The pad of a pad printer lifts wet ink from an etched plate and lays it on a part.

- It is formed on a rigid base, 50 x 44 mm, around a cured dome of the same soft material, 26 mm in diameter and 12 mm high at the base's centre.
- Marks are up to 25 x 20 mm. No air may be trapped under the ink.
- The highest part passes 33 mm below the base.
- To be cleaned, the pad dips through a window of 52 x 42 mm onto sticky tape 7 mm below the window's upper edge.
- Force: up to 1,000 N, every few seconds, with ketone-based inks.
- No charge of the material should be thicker than 20 mm, so that it cures evenly.
- 60 a year with new machines, and spares.

Silicone releases ink, which is what carries the mark from plate to part. It is cured onto the base and dome in a polished two-part mould, so the printing face needs no finishing.

The pad is 29 mm high and clears the highest part by 4 mm. Over the 12 mm dome this charge is 17 mm thick, within the curing limit.

The face is a crown of 40 mm radius. It touches at the middle first and rolls the air outward. A 25 x 20 mm mark has a half-diagonal of 16 mm, so the crown must flatten by 16² / 80 = 3.2 mm.

The sides taper from 48 x 42 mm at the base toward the tip. Seven millimetres above the tip the pad is about 41 x 35 mm, which leaves room to bulge in the cleaning window. A 4 mm radius rounds the crown's rim.

CAD program (CadQuery, mm):

```python
"""Pad. The origin is the middle of its upper face, on the base; the tip points down, to -z."""

import math

import cadquery as cq

PAD, PAD_TIP, PAD_CROWN = (48, 42, 29), (38, 32), 40
PAD_INNER_LAYER = (26, 12)  # the pad is soft right through: two charges of one silicone, each under 20 thick, cure into one


def make_pad_inner_layer():
    d, height = PAD_INNER_LAYER
    r = (d**2 / 4 + height**2) / (2 * height)
    a = math.atan(2 * height / d)
    return (
        cq.Workplane("XZ")
        .moveTo(0, -height)
        .threePointArc((r * math.sin(a), r - height - r * math.cos(a)), (d / 2, 0))
        .lineTo(0, 0)
        .close()
        .revolve(360, (0, 0, 0), (0, 1, 0))
    )


width, depth, height = PAD
inner = make_pad_inner_layer()
top = cq.Sketch().rect(width, depth).vertices().fillet(6)
tip = cq.Sketch().rect(*PAD_TIP).vertices().fillet(9)
# the crown rolls the air out from the middle
crown = cq.Workplane("XZ", origin=(0, 0, PAD_CROWN - height)).sphere(PAD_CROWN)

pad = (
    cq.Workplane("XY")
    .placeSketch(top, tip.moved(cq.Location((0, 0, -height - 1))))
    .loft()
    .intersect(crown)
    .faces("%SPHERE")
    .edges()
    .fillet(4)
    .cut(inner)
)

result = pad
```
